A robot arm stands on a cart's table of hollow aluminium planks, which must not carry its moment alone. Design the beam that takes it across to the cart's side rails. Two are used per cart, 180 mm apart, so 6,000 a year.

Datum: the cart's middle, at the planks' underside. Two M6 bolts come down through the planks at x = +75 and −95 mm and reach 13 mm below them. The side rails occupy x = 285 to 335 mm on each side, and their undersides lie 47 mm down. Each has two M6 threads from below, 8 mm deep, at x = 299.5 and 310.5 mm. Along each rail a lip, at x = 325.5 to 330.5 mm, hangs 18 mm below its underside.

A brake stop of 205 N m over the 180 mm spacing, plus half the weight of arm and load, gives 1.3 kN per beam, shared by its two bolts. The cart is used indoors. The beam must go in after the rails are up.

The load is vertical, so a plate on edge is the simplest stiff beam: 12 mm S235, laser-cut, 80 mm high.

The body is 564 mm long and leaves 3 mm to each rail. Below the rails' undersides, a tongue 33 mm high runs out at each end, to 646 mm overall, which stops 2.5 mm short of each rail's lip. The beam rises between the rails until its tongues meet them from below. Two 6.6 mm holes run up through each tongue for long M6 screws into the rail.

The arm's bolts enter M6 threads in the top edge, 15 mm deep for their 13 mm. They sit at +75 and −95 mm, so the beam has a right way round.

With 650 N at each bolt, the bending moment is about 145 N m. At the tapped holes the section modulus is some 9,000 mm³, which gives 16 MPa. Strength is ample; the height is there for stiffness under the arm.

CAD program (OpenSCAD, mm):

```openscad
// Cross beam. The arm's plate is bolted to it through the planks.

$fn = 96;
eps = 0.01;

PITCH = 1;    // M6
CLEAR = 6.6;  // M6
CART_X = 10;
CART_WIDTH = 670;
POST = 50;
RAIL_HEIGHT = 67;
PLANK_THICKNESS = 20;
ARM_PLATE_SCREWS = 170;
BEAM = [CART_WIDTH - 24, 80, 12];  // two steel beams under the arm
BEAM_THREAD = 15;
BEAM_SCREW_PITCH = 11;

END_RAIL = CART_WIDTH - 2 * POST;
BRACKET_IN = 30;
BEAM_SCREWS_IN = [for (side = [-1, 1]) BRACKET_IN + side * BEAM_SCREW_PITCH / 2];
TONGUE = BEAM[1] + PLANK_THICKNESS - RAIL_HEIGHT;
BLEND = 2;

// A blind tapped hole from z = 0 downward.
module tapped(d, depth) {
    core = (d - PITCH) / 2;
    end = depth + 3 * PITCH;
    rotate_extrude()
        polygon([
            [0, eps], [d / 2, eps], [d / 2, -depth],
            [core, -depth], [core, -end], [0, -end - 0.36 * core]
        ]);
}

// Seen from the front; y = 0 is the planks' underside. A tongue at each end reaches under the side rail.
module beam_plan() {
    offset(r = BLEND) offset(delta = -BLEND)      // outer corners
        offset(r = -BLEND) offset(delta = BLEND)  // inner corners
            union() {
                translate([-(END_RAIL - 6) / 2, -BEAM[1]])
                    square([END_RAIL - 6, BEAM[1]]);
                translate([-BEAM[0] / 2, -BEAM[1]])
                    square([BEAM[0], TONGUE]);
            }
}

difference() {
    linear_extrude(height = BEAM[2]) beam_plan();

    for (side = [-1, 1])
        translate([side * ARM_PLATE_SCREWS / 2 - CART_X, 0, BEAM[2] / 2])
            rotate([-90, 0, 0])
                tapped(6, BEAM_THREAD);

    for (side = [-1, 1], inward = BEAM_SCREWS_IN)
        translate([side * (CART_WIDTH / 2 - inward), -BEAM[1] - eps, BEAM[2] / 2])
            rotate([-90, 0, 0])
                cylinder(d = CLEAR, h = TONGUE + 2 * eps);
}
```
